A 15.6 inch display, 356 x 224 x 9 mm and 0.78 kg, is held at its left and right edges, leaning back 38 degrees. On each side there is a bar in front and a bar behind, both 20 mm wide and 160 mm long, centred 184 mm from the display's middle. They start 10 mm below the display's lower edge, so they overlap its side by only 4 mm and end well short of its top.

Both bars carry 4 mm thick foam tape against the display, which should be squeezed by a quarter. M5 screws pass through the front bar at 22 and 137 mm from its lower end, into the rear one. Design what goes between the bars: it keeps them apart and stops the display sliding down, up or sideways. Two a year.

Tightening the screws must not crush the glass, so a solid spacer sets the gap: 9 mm of display plus two tapes squeezed to 3 mm makes 15 mm. The strip is that thick and takes both screws through 5.5 mm holes.

The same piece locates the display. A ledge 10 mm up carries its lower corner, and a side edge runs beside it. Above the bars a slim arm, 3 mm wide beside the display, climbs on and hooks over the upper corner. Between two strips the display has 0.8 mm of play in all across, and as much up and down, so it drops in without force.

All of this is one outline of constant thickness, which prints lying flat in PETG with no supports. The arm's layers then run along its length. A brim holds the long, thin shape to the bed. Being symmetrical through its thickness, the strip turns over to serve the other side.

The model, in FreeCAD:

```python
"""Display strip. Spaces the two bars at the display's edge, and takes its two corners; y runs along the bars."""

import FreeCAD as App
import Part
from FreeCAD import Vector

DISPLAY_W = 356
DISPLAY_H = 224
DISPLAY_PLAY = 0.8  # in all, across and up, between its two strips
STRIP_T = 15
DISPLAY_S = 128
BAR_S, BAR_LONG = 118, 160  # the bars that clamp the display
CLAMP_HOLES = (22, 137)  # along those bars
PROFILE = 20
POST_X = 184
CLEAR = {3: 3.4, 4: 4.5, 5: 5.5, 6: 6.6, 8: 9}  # clearance holes

half, edge, ledge = PROFILE / 2, (DISPLAY_W + DISPLAY_PLAY) / 2 - POST_X, DISPLAY_S - BAR_S
top = ledge + DISPLAY_H + DISPLAY_PLAY

corners = [(-half, 0), (half, 0), (half, BAR_LONG), (edge + 3, BAR_LONG + half), (edge + 3, top + 3), (-half, top + 3), (-half, top), (edge, top), (edge, ledge), (-half, ledge)]
points = [Vector(x, y, -STRIP_T / 2) for x, y in corners]
outline = Part.Face(Part.makePolygon(points + points[:1]))
strip = outline.extrude(Vector(0, 0, STRIP_T))

# the outer corner at the top
rounded = Vector(edge + 3, top + 3, 0)
strip = strip.makeFillet(2, [e for e in strip.Edges if e.CenterOfMass.distanceToPoint(rounded) < 0.01])

for along in CLAMP_HOLES:
    strip = strip.cut(Part.makeCylinder(CLEAR[5] / 2, STRIP_T + 2, Vector(0, along, -STRIP_T / 2 - 1)))

result = strip
Part.show(result)
```
